The moving part of a ball screw module carries the customer's load. In mm from mid-length, mid-width and the bed:

- Four runner blocks, 35 x 27, centred on x ±32.5, y ±27, tops at z 21.5; M3 threads 15 apart along, 20 across.
- Ball nut, 22 x 28, centred on x -32.5, z 21; must align itself before clamping. Grease groove at its middle. Keyway underneath, 8 x 4 and 2.5 deep, centred on x -40.5, for an M3 set screw that keeps the nut from turning.
- Load face z 40: M4 threads and 4 H7 pin holes in rows at y ±27; pins at x ±32.5, threads 13.5 either side.
- Slots for reaching the load: 8 wide, y ±27, z 34.5 to 39.
- Strips, 10 x 1: ends fastened at z 36 beyond x ±50; return run z 22 to 23.
- Room: y ±41.5, below z 31.7 outside the slots; radius 15 about the screw; length 120, between the buffers.
- Grease from either side at x ±32.5, z 26.5, to nut and blocks. Four 2 mm pipes lead to the blocks; they rise into the carriage at x 0, y ±19 and ±35.
- Magnet for the sensors, 6 x 3, sunk in the side at x 12, y 41, z 26.5.
- 800 N thrust; at most 7,500 N down or 4,050 N sideways. 1,500 a year.

Tube, wings and ribs share one section, so I extrude it in 6063-T6, saw it to 120 mm and mill the fitting faces.

The wings lie on the runner blocks, whose inner edges rest against flats on the tube at y ±13.5. Two 7 mm ribs pass the slots with 0.5 mm at each side. With 4,050 N sideways at the load face, their roots see 4,050 x 9 / (2 x 100 x 7² / 6) = 22 MPa. The ribs stop at x ±50, where steps take the strips' ends. Channels under the wings leave 0.5 mm above the returning strips.

The nut's seat is 22.4 mm, so the nut has 0.2 mm of radial float until an M24 x 1 ring clamps it against a shoulder. The tube's wall falls to 1.3 mm at the flats, over the grease groove; that is the price of the narrow layout.

Two 3 mm galleries, drilled lengthwise, link the side nipples with the ring groove round the nut and with four ports that feed the blocks.

The part in build123d (millimetres):

```python
"""Carriage."""

import math
from build123d import *

WIDTH = 90
AXIS = 21
ROW = 27  # rails, ribs and strips, to each side of the middle
SLOT = 8
BED_Z = 8.5
GREASE_Z = 26.5
RUNNER_W = 27
RUNNER_H = 13
RUNNER_HOLES = (15, 20)
CARRIAGE_L, RIB_L, RIB_W, RIB_Z = 120, 100, 7, 40
GROUP, THREAD_SPACING, TOP_PORT_X, CLAMP_X = 32.5, 27, 38.5, 55
LOAD_THREAD, PIN_HOLE, PORT_THREAD, CLAMP_THREAD, CLAMP_CORE, NUT_WAY = 7, 6, 5.5, 5, 5.8, 32  # depths
WING, WING_Z, TUBE_R, TUBE_BORE = 41, 31, 14, 15
SEAT_Z, TUBE_FLAT = BED_Z + RUNNER_H, ROW - RUNNER_W / 2  # the runner blocks lie against both
CHANNEL_W, CHANNEL_Z, RUNNER_SCREW_Z = 11.5, 23.5, 26.5
NIPPLE_D = 4
NIPPLE_SEAT = 6.5
NIPPLE_SINK = 2.5
MAGNET_X = 12
MAGNET_SEAT = (6.2, 3.3)
GALLERY_D, GALLERY_L, CROSS_WAY, GREASE_RING = 3, 101, 23.5, 24.4
PIPE_OFFSET = 8
PIPE_SEAT = 2.1
STRIP_Z = 36
NUT_RING_M = 24
FINE = 1
RING_NOSE = 2
NUT_D = 22
NUT_L = 28
NUT_GROOVE = (5, 0.5)
KEY_AT = 8
NUT_SEAT = NUT_D + 0.4  # the nut finds the screw's axis in it, and is then clamped by its faces
NUT_RING_L = CARRIAGE_L / 2 - GROUP - NUT_L / 2
PITCH = {3: 0.5, 4: 0.7, 5: 0.8}
SIDES = (-1, 1)
UP, DOWN = (Align.CENTER, Align.CENTER, Align.MIN), (Align.CENTER, Align.CENTER, Align.MAX)
GROUPS = [(e * GROUP, s * ROW) for e in SIDES for s in SIDES]
LOAD_THREADS = [(x + e * THREAD_SPACING / 2, y) for x, y in GROUPS for e in SIDES]
TOP_PORTS = [(e * TOP_PORT_X, s * ROW) for e in SIDES for s in SIDES]
CLAMPS = [(e * CLAMP_X, s * ROW) for e in SIDES for s in SIDES]
RUNNER_SCREWS = [(x + e * RUNNER_HOLES[0] / 2, y + s * RUNNER_HOLES[1] / 2) for x, y in GROUPS for e in SIDES for s in SIDES]
PIPE_PORTS = [(0, s * ROW + e * PIPE_OFFSET) for s in SIDES for e in SIDES]


def pair(place):
    return [(s * place[0], place[1]) for s in SIDES]


def on_end(x, places, way=1):
    """Places (y, z) on a face across the length that looks toward way."""
    return Locations(*[Location((x, y, z), (0, 90 * way, 0)) for y, z in places])


def on_side(y, places):
    """Places (x, z) on a side face."""
    return Locations(*[Location((x, y, z), (-math.copysign(90, y), 0, 0)) for x, z in places])


def on_top(z, places, way=1):
    return Locations(*[Location((x, y, z), (90 - 90 * way, 0, 0)) for x, y in places])


def bored(d, depth, chamfer=0):
    Cylinder(d / 2, depth, align=DOWN, mode=Mode.SUBTRACT)
    if chamfer:
        Cone(d / 2, d / 2 + chamfer, chamfer, align=DOWN, mode=Mode.SUBTRACT)


def drilled(d, depth):
    bored(d, depth)
    with Locations((0, 0, -depth)):
        Cone(0, d / 2, 0.3 * d, align=DOWN, mode=Mode.SUBTRACT)


def tapped(m, depth):
    drilled(m - PITCH[m], depth + 3 * PITCH[m])
    bored(m, depth)


def carriage_section(stock=0):
    """Nut tube, wings, ribs and strip channels; stock lies on the seats, the flats and the load face."""
    with BuildSketch() as section:
        with Locations((0, AXIS)):
            Circle(TUBE_R)
            Rectangle(2 * (TUBE_FLAT + stock), 2 * TUBE_R, mode=Mode.INTERSECT)
        with Locations((0, SEAT_Z - stock)):
            Rectangle(2 * WING, WING_Z - SEAT_Z + stock, align=(Align.CENTER, Align.MIN))
        with Locations(*pair((ROW, WING_Z))):
            Rectangle(RIB_W, RIB_Z - WING_Z + stock, align=(Align.CENTER, Align.MIN))
        with Locations(*pair((ROW, CHANNEL_Z))):
            Rectangle(CHANNEL_W, SLOT, align=(Align.CENTER, Align.MAX), mode=Mode.SUBTRACT)
        fillet([v for v in section.vertices() if round(v.Y, 2) in (WING_Z, CHANNEL_Z)], 0.5)
        with Locations((0, AXIS)):
            Circle(TUBE_BORE / 2, mode=Mode.SUBTRACT)
    return section.sketch


end = CARRIAGE_L / 2
with BuildPart() as carriage:
    extrude(Plane.YZ * carriage_section(), end, both=True)
    with Locations(*[(e * (end + RIB_L / 2) / 2, 0, STRIP_Z) for e in SIDES]):
        Box(end - RIB_L / 2, WIDTH, RIB_Z - STRIP_Z, align=UP, mode=Mode.SUBTRACT)
    with on_top(RIB_Z, LOAD_THREADS):
        tapped(4, LOAD_THREAD)
    with on_top(RIB_Z, GROUPS):
        drilled(3.8, PIN_HOLE + 1)
        bored(4, PIN_HOLE)
    with on_top(RIB_Z, TOP_PORTS):
        bored(3 - PITCH[3], RIB_Z - GREASE_Z)
        bored(3, PORT_THREAD)
    with on_top(STRIP_Z, CLAMPS):
        drilled(3 - PITCH[3], CLAMP_CORE)
        bored(3, CLAMP_THREAD)
    with on_top(WING_Z, RUNNER_SCREWS):
        bored(6, WING_Z - RUNNER_SCREW_Z)
        bored(3.4, WING_Z - SEAT_Z)
    with on_end(-end, [(0, AXIS)], -1):
        bored(NUT_SEAT, NUT_RING_L + NUT_L)
        bored(NUT_RING_M - FINE, NUT_RING_L)
        bored(NUT_RING_M, NUT_RING_L - RING_NOSE)
    with on_top(AXIS - TUBE_R, [(-GROUP - KEY_AT, 0)], -1):
        bored(3, TUBE_R)
    # Grease runs from any nipple along its gallery, round the nut to the other gallery, and by the cross ways to the blocks' pipes
    with on_end(NUT_GROOVE[0] / 2 - GROUP, [(0, AXIS)]):
        bored(GREASE_RING, NUT_GROOVE[0])
    with on_end(end, pair((ROW, GREASE_Z))):
        drilled(GALLERY_D, GALLERY_L)
        bored(4 - PITCH[4], PORT_THREAD + 3 * PITCH[4])
        bored(4, PORT_THREAD)
    for s in SIDES:
        with on_side(s * WING, pair((GROUP, GREASE_Z))):
            bored(NIPPLE_SEAT, NIPPLE_SINK)
            drilled(NIPPLE_D, WING - ROW)
        with on_side(s * WING, [(-GROUP, GREASE_Z)]):
            drilled(NIPPLE_D, NUT_WAY)
        with on_side(s * WING, [(0, GREASE_Z)]):
            drilled(4 - PITCH[4], CROSS_WAY)
            bored(4, PORT_THREAD)
    with on_top(SEAT_Z, PIPE_PORTS, -1):
        bored(PIPE_SEAT, GREASE_Z - SEAT_Z, 0.3)
    with on_side(WING, [(MAGNET_X, GREASE_Z)]):
        bored(*MAGNET_SEAT)

result = carriage.part
```
